A wafer scrubber's PVC wash tub needs a drain outlet that leads its waste water down past the drives. Heights are from the underside of the tub floor. The floor has a 50.2 mm hole, and its funnel ends at the hole's rim, 8 mm up. Below lies a 20 mm mounting plate with a 70 mm hole on the same axis. Drives beside the outlet hang down to 345 mm, and a fitter must reach the pipe union beneath them by hand. That union has a solvent socket for 50 mm PVC pipe, 31 mm deep, and the pipework allows the outlet to end anywhere down to 460 mm. A few litres a minute of deionised water at 20 to 25 °C run through without pressure. Hoses and cables will be tied to the outlet. We need 80 a year.

This is a length of standard 50 mm PVC pipe, sawn square at both ends. PVC welds to the tub floor and cements into the union, so one material serves both joints.

The length is the real choice. The top end finishes 8 mm up, level with the foot of the funnel, because a pipe standing higher would hold back a ring of water. The bottom end goes to 400 mm below the floor. The union's socket takes in the last 31 mm, so the union begins at 369 mm, 24 mm below the lowest drive, where a hand can get round it. That makes the pipe 408 mm long.

The wall is 2.4 mm, which leaves a 45.2 mm bore, ample for a few litres a minute. The outside stays plain, so ties can go round it at any height, and it passes the plate's hole with 10 mm to spare all round.

The part in OpenSCAD (millimetres):

```openscad
// Drain stub. It stands on its lower end at z = 0, which lies 400 below the underside of the tub floor; SUMP_Z and STUB_END are heights from that underside.

$fn = 96;

SUMP_Z = 8;
DRAIN_D = 50;
STUB_END = -400;  // the outlet ends under the drives, where a hand reaches its union
PIPE_WALL = 2.4;

eps = 0.01;

bore = DRAIN_D - 2 * PIPE_WALL;
outside = DRAIN_D;
length = SUMP_Z - STUB_END;

difference() {
    cylinder(d = outside, h = length);
    translate([0, 0, -eps])
        cylinder(d = bore, h = length + 2 * eps);
}
```
